The main battery plug of a racing drone has to sit high enough for fingers to grip. Design what it stands on. Datum: top of the 3 mm deck, z = 0, and the plug's centre.

- Deck: an open notch 26.6 mm wide begins 6.8 mm inward of the centre. Two 3.4 mm holes lie 1.5 mm inward of the centre, 34 mm apart.
- Plug: a body of 13 x 26 mm with a flange whose two M3 ears match those holes. Two solder cups, 8 mm across and 13 mm apart, reach 9 mm below the flange, with 6.5 mm leads going down through the deck. The mating half's grip starts 16 mm above the flange's underside.
- Sprung tongues beside the plug end at z = 39. The grip must clear them.

The cups are live at up to 33.6 V and carry 208 A. Allow 100 N of push by hand. 300 a year.

For the grip to clear the tongues, the flange must stand above 39 − 16 = 23 mm. The tower is 27 mm high, which leaves 4 mm for fingertips.

It is a tube with the plug's own outline, 13 x 26 mm, and 1.5 mm walls. The 10 x 23 mm inside passes the two cups and their leads. The tube runs on 3 mm through the deck's notch, so the leads touch nylon there and not a cut metal edge.

Ears 7 mm wide run the full height and carry two long M3 screws, which clamp plug, tower and deck together. The push of 100 N goes through the ears into the deck at under 2 MPa.

PA12 insulates the live cups. Powder printing makes the thin tube and its long screw holes in one piece, without a mould or supports.

The model, in FreeCAD:

```python
"""Plug tower. Carries the power plug, shrouds its solder cups and lines the deck's notch for the leads."""

import FreeCAD as App
import Part
from FreeCAD import Vector

M3_CLEAR = 3.4
PLATE_T = 3
POWER = (13, 26)
EAR_X, EARS, EAR_D = -1.5, 34, 7  # its two M3 ears
TOWER_H, TOWER_WALL = 27, 1.5  # lifts the battery plug's grip clear above the snap tongues


def rounded_box(length, width, height, radius, z):
    box = Part.makeBox(length, width, height, Vector(-length / 2, -width / 2, z))
    uprights = [e for e in box.Edges if e.BoundBox.ZLength > height / 2]
    return box.makeFillet(radius, uprights)


def power_ears(hole):
    r, y = EAR_D / 2, EARS / 2
    left, right = EAR_X - r, EAR_X + r
    outline = Part.Wire([
        Part.LineSegment(Vector(right, -y, 0), Vector(right, y, 0)).toShape(),
        Part.Arc(Vector(right, y, 0), Vector(EAR_X, y + r, 0), Vector(left, y, 0)).toShape(),
        Part.LineSegment(Vector(left, y, 0), Vector(left, -y, 0)).toShape(),
        Part.Arc(Vector(left, -y, 0), Vector(EAR_X, -y - r, 0), Vector(right, -y, 0)).toShape(),
    ])
    flange = Part.Face(outline).extrude(Vector(0, 0, TOWER_H))
    for hole_y in (-y, y):
        flange = flange.cut(Part.makeCylinder(hole / 2, TOWER_H + 2, Vector(EAR_X, hole_y, -1)))
    return flange


tower = rounded_box(*POWER, PLATE_T + TOWER_H, 3, -PLATE_T)
tower = tower.makeChamfer(0.5, [e for e in tower.Edges if e.CenterOfMass.z < -PLATE_T + 0.01])
tower = tower.fuse(power_ears(M3_CLEAR)).removeSplitter()
tower = tower.cut(
    rounded_box(POWER[0] - 2 * TOWER_WALL, POWER[1] - 2 * TOWER_WALL, PLATE_T + TOWER_H, 3, -PLATE_T)
)

result = tower.removeSplitter()
Part.show(result)
```
